An exoskeleton's joint angle is read on the far side of its reducer. A thin rod carries the output's rotation there, through the hollow input shaft. Heights start at the reducer's output face.

- Lower end: a 5 mm bore in the output flange, from −7.9 to 0. The rod must not slip or work loose.
- Shaft seal, 6 × 12 × 4, from 7.4 to 11.4, fixed in the input shaft. It holds grease back and is pushed over the rod's free end in assembly.
- Above the seal the input shaft's bore is 7 mm, up to 42.5. It spins at up to 3,080 rpm round the slow rod and must not touch it.
- Upper end: carries a disc magnet, 4 × 2 mm, magnetised across its diameter. The sensor's face is at 43.6 and wants a gap of about 0.6 mm.
- No load but the seal's drag.
- 240 a year.

The seal sets the running diameter at 6 mm, which leaves 0.5 mm all round in the 7 mm bore. At 3,080 rpm the lip rubs at about 1 m/s, so the rod is turned from stainless bar and polished. Type 303 is also barely magnetic and draws little of the magnet's field away from the sensor. But at roughly 20 HRC it is too soft for the lip, which wants about 45 HRC and would wear a groove that lets grease past. So the running diameter is turned to 5.95 mm, given 0.025 mm of hard chrome, which has over 60 HRC, and polished at 6 mm; the press seat stays bare.

The lower end is a press seat, 5.03 mm across and 7 mm long, in the 5 mm bore. Its shoulder rests on the flange and fixes the height without a gauge. From there the rod is 43 mm long, which leaves the 0.6 mm gap to the sensor.

The last 1.8 mm tapers to 4.8 mm, so that the free end opens the seal's lip instead of cutting it. The usual lead-in for a lip seal on a 6 mm shaft starts at 4.8 mm or less: an end of 5.2 mm is 0.4 mm too wide, and its edge can catch the lip. A pocket 4.1 mm across and 2 mm deep takes the magnet flush with the end. The wall round it is only 0.35 mm at the tip, so the rod is pressed into the flange by the pocket's floor, before the magnet goes in.

CAD program (build123d, mm):

```python
"""Sensor rod. Brings the output's angle through the hollow input shaft to the sensor; its taper leads it through the seal's lip. The reducer's output face, the brief's zero, is at Z = 20."""

from build123d import *

OUTPUT_Z = 20
ROD_D, ROD_SEAT_D, ROD_TOP, ROD_TAPER, ROD_TIP_D, MAGNET = 6, 5, 63, 1.8, 4.8, (4, 2)  # ROD_D is the finished size, over 0.025 of hard chrome
LEAD_IN = 0.4
ADD = Mode.ADD


def turned(profile, mode=ADD):
    """(diameter, z) points revolved about Z."""
    with BuildSketch(Plane.XZ) as section:
        Polygon(*[(d / 2, z) for d, z in profile], align=None)
    revolve(section.sketch, Axis.Z, mode=mode)


def sensor_rod_profile():
    seat, low = ROD_SEAT_D + 0.03, OUTPUT_Z - 7
    return [(0, low), (seat - 2 * LEAD_IN, low), (seat, low + LEAD_IN), (seat, OUTPUT_Z), (ROD_D, OUTPUT_Z), (ROD_D, ROD_TOP - ROD_TAPER), (ROD_TIP_D, ROD_TOP),
            (MAGNET[0] + 0.1, ROD_TOP), (MAGNET[0] + 0.1, ROD_TOP - MAGNET[1]), (0, ROD_TOP - MAGNET[1])]


with BuildPart() as rod:
    turned(sensor_rod_profile())

result = rod.part
```
